Two levers at the end of a roller conveyor swing up together to bar a load's way. A motor's crank drives them, and one connecting piece must make all three turn alike.

Along y, from the conveyor's centre:
- pivots at −150 (lever), 22 (crank) and 150 (lever), at one height;
- each carries a pin 22 mm from its pivot; with the levers up, every pin lies 15.6 mm towards +y and 15.6 below;
- they turn through 90 degrees;
- pins: 5 mm shoulders, 6 mm long between lever and head;
- a return spring of 1.3 mm wire hooks in at y = 177.5 and pulls towards +y with 22 to 44 N;
- the motor gives 4.5 Nm at its peak.

If the pin distances differ from the pivots', the levers bind. Up to a million strokes are expected, dry. 400 a year.

At both ends of travel the pins stand 15.6 mm below their pivots, so 4.5 Nm makes 4,500 / 15.6 = 288 N along the link. A flat bar takes that easily, and I cut it by laser from 5 mm S235 and zinc it.

It is 322 mm long and 10 wide. Beside an eye 3 x 5 mm of steel remain, which makes 19 MPa. The 5 mm thickness leaves 1 mm of play on the 6 mm shoulders, so the link is never clamped.

What matters is spacing: the eyes stand 172 and 128 mm apart, exactly as the pivots do. A laser hole is too rough for a bush, so after zincing all three are reamed in one jig: the eyes to 7 H7, and their bushes, once pressed in, to 5.2. The small play also forgives an error of a tenth.

Each eye has an acetal bush, 7 mm outside and 5 long, for steel on steel would miss the million dry strokes. Each stroke slides 3.9 mm round the pin, 3.9 km in all; under the spring's mean 33 N, even a wear rate of 0.0001 mm³/Nm, which is low for dry steel, takes 13 mm³, or 0.5 mm of depth over 5 x 5 mm. For acetal on a smooth pin 0.00002 mm³/Nm is a high rate, and takes 2.6 mm³, or 0.1 mm of the bush's 0.9 mm wall. Lever and pin head keep the bushes in.

A 3.5 mm hole near the +y end takes the spring's hook, in line with the eyes, so that the spring doesn't tilt the bar.

CAD program (CadQuery, mm):

```python
"""Stop link. Along x, which is the conveyor's y; with the levers up, x = 0 is the conveyor's centre."""

import math
import cadquery as cq

FINGER_Y = 150
CRANK_R = 22
CRANK_Y = 22
CRANK_PIN = CRANK_R * math.cos(math.radians(45))  # with the levers up, each pin lies this far beside and below its pivot
LINK_T = 5
LINK_W = 10
LINK_END = 182

start = CRANK_PIN - FINGER_Y - 6
link = (
    cq.Workplane("XY")
    .box(LINK_END - start, LINK_W, LINK_T, centered=(True, True, False))
    .translate(((start + LINK_END) / 2, 0, 0))
    .edges("|Z")
    .fillet(3)
)
link = (
    link.faces(">Z")
    .workplane(origin=(0, 0, 0))
    .pushPoints([(y + CRANK_PIN, 0) for y in (-FINGER_Y, CRANK_Y, FINGER_Y)])
    .hole(7)  # H7, for acetal bushes that are reamed to 5.2 once pressed in
    .pushPoints([(LINK_END - 4.5, 0)])
    .hole(3.5)  # for the spring's hook
)

result = link
```
